Our take-out robot's carriage runs on a beam 3,440 mm long. Please design the bare beam.

Datum is its top face at the left end, with y from its middle. Two rail pads are welded on top, covering y = −117 to −67 and 67 to 227. Below, a welded support holds it from x = 34 to 2,610, with side plates centred at y = ±114. The rest is free. The arms can stand as far out as x = 2,975, with 304 kg moving. At full reach they twist the beam with 2.7 kN m, and the load hangs 1.4 m to one side, so twist matters more than sag.

A sheet cap goes over the far end, with M5 screws each side at (x, z) = (3,380, −100) and (3,418, −58). Cable trays need M6 fixings on the rear side at z = −120: five at 440 pitch about x = 1,500, and three at 260 about x = 3,030. Sixty a year.

Torsion decides the section, so it must be closed. I take a 250 × 150 × 6 rectangular steel tube, sawn to length. The 2.7 kN m gives 2.7 × 10⁶/(2 × 244 × 144 × 6) = 6.4 MPa. Between the support's end and the arms it twists enough to move the load about 0.5 mm. The same wall slit open would be over 600 times softer.

Bending is mild. 304 kg at 365 mm beyond the support is 1.1 kN m, or 4.5 MPa.

The 250 width puts the support's side plates almost under the tube's own walls, so the load doesn't bend the floor between them. Mild steel welds to the pads and support. The cap and tray screws are light, so their threads are tapped straight through the 6 mm wall. No nuts are needed inside a closed tube.

The model, in FreeCAD:

```python
"""Beam."""

import FreeCAD as App
import Part
from FreeCAD import Vector

X, Y = Vector(1, 0, 0), Vector(0, 1, 0)
SIDES = (-1, 1)


def row(count, pitch, middle=0):
    return [middle + (k - (count - 1) / 2) * pitch for k in range(count)]


BEAM_W = 250
BEAM_H = 150
BEAM_L = 3440
BEAM_WALL = 6
BEAM_R = 12
CAP_SCREWS = [(5, Y * s, [Vector(3380, s * BEAM_W / 2, -100), Vector(3418, s * BEAM_W / 2, -58)]) for s in SIDES]
TRAY_SCREWS = [(6, Y, [Vector(x, BEAM_W / 2, -120) for x in xs]) for xs in (row(5, 440, 1500), row(3, 260, 3030))]


def bar(inset):
    """A bar along X with rounded edges, inset from the outside of the beam."""
    box = Part.makeBox(BEAM_L, BEAM_W - 2 * inset, BEAM_H - 2 * inset, Vector(0, inset - BEAM_W / 2, inset - BEAM_H))
    edges = [e for e in box.Edges if e.BoundBox.XLength > BEAM_L / 2]
    return box.makeFillet(BEAM_R - inset, edges)


def tap(*sets, wall):
    """The threads for sets of screws, through a wall."""
    return [Part.makeCylinder(m / 2, wall, p, -way) for m, way, points in sets for p in points]


beam = bar(0).cut(bar(BEAM_WALL))
beam = beam.cut(tap(*CAP_SCREWS, *TRAY_SCREWS, wall=BEAM_WALL))

result = beam.removeSplitter()
Part.show(result)
```
